A vacuum coater stands in a welded frame. This member ties a left-hand post to a right-hand one in five places: at the bottom and top of the frame, both front and rear, and at the middle of the rear.

- The posts' facing sides are 956 mm apart; measure from the left one.
- The posts are 40 mm deep, and the rail lies flush with them front and back, because panels lie flat across both.
- The hardest-worked place is at the middle of the rear. There two beams that carry the vacuum chamber are welded to the rail at 58 mm and 898 mm, and each presses down with up to 950 N.
- Indoors, dry; painted together with the frame.
- 60 a year.

The rail has to fill a 956 mm gap, lie flush with 40 mm posts and take two loads close to its ends. A 40 × 40 mm square hollow section does this with no machining. Each beam lands 58 mm from a post, so even with ends that are free to turn the bending moment is only 950 × 58 = 55 N m. With a 3 mm wall the section modulus is about 4,800 mm³, which gives 12 MPa; S235 yields at 235 MPa. A solid bar would weigh more than three times as much for no use.

The ends are sawn square at 956 mm and butt against the posts for welding. There are no holes, so the same piece serves in all five places and can't be fitted the wrong way round. Mild steel welds easily and takes the frame's paint. For 60 a year, a saw with a length stop is all the tooling needed.

The model, in build123d:

```python
"""Cross rail."""

from build123d import *

RAIL_TUBE = (40, 40, 3, 5)
OPENING = 956


def tube(section, length, axis):
    """Hollow section (across, high, wall, corner), centred on the origin, along X, Y or Z."""
    w, h, wall, r = section
    plane = {"X": Plane.YZ, "Y": Plane.XZ, "Z": Plane.XY}[axis]
    with BuildSketch(plane) as outline:
        RectangleRounded(w, h, r)
        RectangleRounded(w - 2 * wall, h - 2 * wall, r - wall, mode=Mode.SUBTRACT)
    extrude(outline.sketch, length / 2, both=True)


section = RAIL_TUBE
length = OPENING
axis = "X"

with BuildPart() as piece:
    tube(section, length, axis)

result = piece.part
```
